Between the pan and the stem of a 1 mg balance lies a loose support, lifted out by hand for cleaning. Zero is the wide end of the stem's cone, on its axis; mm.

Stem: cone 5.97 across at zero, 3.5 across at z 7.
Pan: a cap 118.4 across inside, its flat underside at z 10.2, with a radius of 1.6 in the corner between them.
Spill collar, fixed: 21 outside, 16 bore, top at z 3. Nothing may touch it.
Floor plate, fixed: top at z 0.5, with a hole 22.4 across.

Loads up to 6.08 N stand anywhere within 60 mm of the axis. If a hand presses with 50 N, the stem yields on a spring. After 4 mm, at 16.5 N, the support must land on the floor plate, which takes the rest.

The weighing coil carries this part's weight all the time. Static charge must pass from pan to stem. Wiped with 70% ethanol. 4,000 a year.

Every gram here costs coil current, so the support is a thin web with a rim, die-cast in aluminium A380. Steel would weigh nearly three times as much.

The web's underside is at z 4.5, exactly 4 mm above the floor plate, and is the overload stop. It is 2 mm thick. At 16.5 N, spread round the rim, the bending beside the hood is 16.5 × 42 / 94 × 6 / 2² = 11 MPa, even without the six ribs on top.

In the middle a hood rises over the spill collar, so a drip from the pan lands outside it. The hood's underside is at z 7.5 and stays 0.5 mm above the collar after the 4 mm drop. The neck is over 2 mm clear of the collar's bore.

The neck fits the whole 7 mm of the stem's cone, which centres it. A full load at the pan's edge gives 6.08 × 60 / 7 = 52 N at each end of the cone. Cone and rim top stay unpainted, to pass the charge.

The part in build123d (millimetres):

```python
"""Pan support. Its cone and the top of its rim stay bare, to earth the pan."""

from build123d import *

PLATE_Z = 82.7
PLATE_T = 0.8
PAN_D = 120
PAN_T = 0.8
PAN_TOP = 94
CONE_Z, CONE_L, CONE_TIP, OVERLOAD = 83, 7, 3.5, 4
SUPPORT_R, SUPPORT_PARTING = PAN_D / 2 - PAN_T - 0.3, 7
SUPPORT_WEB, HOOD_R, HOOD_Z = PLATE_Z + PLATE_T + OVERLOAD - CONE_Z, 13, 7.5  # its hood clears the collar
SHANK_D = 6
FIT = 0.03


def block(xs, ys, z0, z1, draft=0.5, r=0, mode=Mode.ADD):
    """A rectangle at z0, drawn to z1; it narrows by the draft, or widens if that is negative."""
    with BuildSketch(Plane.XY.offset(z0), mode=Mode.PRIVATE) as foot:
        with Locations((sum(xs) / 2, sum(ys) / 2)):
            size = abs(xs[1] - xs[0]), abs(ys[1] - ys[0])
            RectangleRounded(*size, r) if r else Rectangle(*size)
    return drawn(foot.sketch.face(), z1 - z0, draft, mode)


def drawn(face, height, draft, mode=Mode.ADD, way=(0, 0, 1)):
    """A flat face drawn out with draft."""
    way = Vector(way) * height
    solid = Solid.extrude(face, way)
    if draft:
        solid = solid.draft([f for f in solid.faces() if abs(f.normal_at().dot(way)) < 1e-6], Plane(face.center(), z_dir=way), draft)
    return solid if mode == Mode.PRIVATE else add(solid, mode=mode)


def rounded(points):
    """A polygon; a point's third number rounds that corner."""
    with BuildSketch(mode=Mode.PRIVATE) as outline:
        Polygon(*[point[:2] for point in points], align=None)
        for x, y, radius in (point for point in points if len(point) > 2):
            fillet(outline.vertices().sort_by_distance((x, y, 0))[0], radius)
    return outline.sketch


def turned(profile):
    """A solid of revolution from (radius, z) points."""
    with BuildPart(mode=Mode.PRIVATE) as piece:
        with BuildSketch(Plane.XZ):
            add(rounded(profile))
        revolve(axis=Axis.Z)
    return piece.part


web, top, r, crown = SUPPORT_WEB, PAN_TOP - PAN_T - CONE_Z, SUPPORT_R, HOOD_Z + 1.8
mouth, taper = (SHANK_D - FIT) / 2, (SHANK_D - FIT - CONE_TIP) / 2 / CONE_L
with BuildPart() as support:
    add(turned([(mouth, 0), (5.2, 0), (5.5, HOOD_Z, 1), (HOOD_R - 0.2, HOOD_Z, 1), (HOOD_R, web), (r - 3, web), (r, SUPPORT_PARTING - 1), (r, top - 1.4), (r - 1.5, top),
                (r - 3, top), (r - 3.4, web + 2, 1), (HOOD_R + 2, web + 2, 1), (HOOD_R + 1.7, crown, 1), (mouth - crown * taper, crown)]))
    rib = block((HOOD_R + 1, r - 2), (-0.9, 0.9), web + 1, top - 2, 3, mode=Mode.PRIVATE)
    with PolarLocations(0, 6):
        add(rib)

result = support.part
```
